- Carries the magnets of an eight-pole servo rotor and closes their magnetic circuit.
- Magnets: four rows of eight, each 26 mm long and spanning 38 degrees, glued on. Their inside radius is 44 mm. They put about 0.8 T into the core.
- Shaft: solid steel, with a seat of 50.07 mm diameter and a 55 mm collar in front of it to locate the core.
- The stator around it is 105 mm long.
- Peak torque 71.1 N m, in both directions; top speed 3,000 rpm.
- The finished rotor is balanced by adding weight. Allow for a correction of 30 g mm at each end.
- 6,000 a year.

The flux in this core turns with it and hardly changes, so solid steel will do and no lamination is needed. A tube of S355, 88 mm outside and 50 mm inside, has a 19 mm wall. Half a pole's flux enters over 14.6 mm at 0.8 T and leaves the wall at only about 0.6 T.

The 0.07 mm shrink fit presses with about 100 MPa. At a friction of 0.12 that holds far more than 71.1 N m, so there is no key to upset the balance. The bore's stress is near 260 MPa, below the steel's yield.

The length is 105 mm, to match the stator and take the 104 mm of magnets. Chamfers of 1 mm lead the bore onto the shaft and still leave a contact ring on the collar.

Each end has twelve holes, 5 mm across and 8 deep, on a 70 mm circle. One filled with 0.3 g of putty corrects 10 g mm, and four neighbours together about 35.

It is turned from hollow bar, and the bore is ground for the fit.

CAD program (build123d, mm):

```python
"""Rotor core."""

import math
from build123d import *

def polar(radius, angle):
    return radius * math.cos(math.radians(angle)), radius * math.sin(math.radians(angle))


def ring_of(radius, count, first=0):
    return [polar(radius, first + 360 * k / count) for k in range(count)]


SHEET = 0.5
SHEETS = 210
STACK = SHEET * SHEETS
CORE_R = 44
CORE_BORE = 50
BALANCE_HOLES, BALANCE_HOLE, BALANCE_DEEP = ring_of(35, 12), 5, 8


def half_section(contour):
    """A third figure rounds its corner."""
    with BuildSketch(Plane.XZ) as section:
        Polygon(*[corner[:2] for corner in contour], align=None)
        for r, z, radius in (corner for corner in contour if len(corner) == 3):
            fillet(section.vertices().sort_by_distance((r, z))[0], radius)
    return section.sketch


def face_down(places, z):
    return [Location((x, y, z), (180, 0, 0)) for x, y in places]


CORE_OUTSIDE = [(CORE_R - 0.3, STACK), (CORE_R, STACK - 0.3), (CORE_R, 0.3), (CORE_R - 0.3, 0)]
CORE_INSIDE = [(CORE_BORE / 2 + 1, STACK), (CORE_BORE / 2, STACK - 1), (CORE_BORE / 2, 1), (CORE_BORE / 2 + 1, 0)]

with BuildPart() as core:
    revolve(half_section([*CORE_OUTSIDE, *reversed(CORE_INSIDE)]), Axis.Z)
    with Locations(*[(x, y, STACK) for x, y in BALANCE_HOLES], *face_down(BALANCE_HOLES, 0)):
        Hole(BALANCE_HOLE / 2, BALANCE_DEEP)

result = core.part
```
